A plasma head hangs over a drum. This part closes its front end, locates the electrodes' front holder and rests on a gap stop.

Datum: the drum's axis at (0, 0), y up.

- The head's beam ends in a face from y = 175 to 190, 150 mm wide. It has M6 threads at (±50, 182.5) and 6 mm dowels at (±25, 182.5).
- The electrode holder lies against the part's back: M6 threads at (±28, 150), 6 mm dowel holes at (±49, 122).
- Springs press three electrodes, 16 mm across, against the part's back at (0, 110.1) and (±19.1, 108.4). Cooling air leaves their 7 mm bores there and needs a way out.
- The stop is an upright 8 mm pin whose flat tip, 7 mm across, is at (−112, 110), with its axis 9 mm in front of the beam's end. It may carry 280 N.
- The part comes off for each electrode change, and the gap must return.
- Two hooks of 12 mm bar must be able to hold it.
- Ten a year.

The gap runs from the stop through this plate to the electrodes, so its lower edge and dowel holes must agree. I mill both from 12 mm 6061-T6 precision plate, ream the dowel holes and anodise it with these holes plugged: the coat would narrow them, and the plate must slide off the beam's dowels.

The lower edge lies at y = 110 and lands on the stop. It crosses the electrodes' ends: the plate holds them by their upper part, and the air leaves below it. The plate is 250 mm wide, which carries that edge past the pin at x = −112. The pin's flat tip presses with about 280 / 37 = 8 MPa, which aluminium bears.

Four 6 mm dowel holes bring beam, plate and holder back to the same place after an electrode change. Four 6.6 mm holes take screws that only clamp. The main top edge is level with the beam at y = 190. An ear 45 mm wide rises 12 mm higher on each side, and a 14 mm hole below it takes a 12 mm hook.

CAD program (CadQuery, mm):

```python
"""Head end plate."""

import cadquery as cq

ARM_T = 12
LIFT_LOAD = 190
DOWEL_D = 6
HEAD_WIDE = 250
HEAD_LOW = 110
BEAM_T = 15
BEAM_SCREWS = (-50, 50)
HOLDER_SCREWS = [(-28, 150), (28, 150)]
BEAM_DOWELS = (-25, 25)
HOLDER_DOWELS = [(-49, 122), (49, 122)]
CLEAR = {4: 4.5, 5: 5.5, 6: 6.6, 8: 9, 10: 11, 12: 13.5}  # ISO 273, medium


def make_head_end_plate():
    half, ear = HEAD_WIDE / 2, 45
    top = LIFT_LOAD + 12
    plate = (
        cq.Workplane("XY")
        .polyline(
            [
                (-half, HEAD_LOW),
                (half, HEAD_LOW),
                (half, top),
                (half - ear, top),
                (half - ear, LIFT_LOAD),
                (ear - half, LIFT_LOAD),
                (ear - half, top),
                (-half, top),
            ]
        )
        .close()
        .extrude(ARM_T)
    )
    plate = plate.edges("|Z").filter(lambda e: abs(e.Center().y - LIFT_LOAD) < 1).fillet(7)
    plate = plate.edges("|Z and (>Y or <Y)").fillet(4)
    return (
        plate.faces(">Z")
        .workplane(origin=(0, 0, 0))
        .pushPoints([(k * (half - ear / 2), LIFT_LOAD - 25) for k in (-1, 1)])
        .hole(14)  # for lifting hooks
        .pushPoints([(x, LIFT_LOAD - BEAM_T / 2) for x in BEAM_SCREWS] + HOLDER_SCREWS)
        .hole(CLEAR[6])
        .pushPoints([(x, LIFT_LOAD - BEAM_T / 2) for x in BEAM_DOWELS] + HOLDER_DOWELS)
        .hole(DOWEL_D)
    )


result = make_head_end_plate()
```
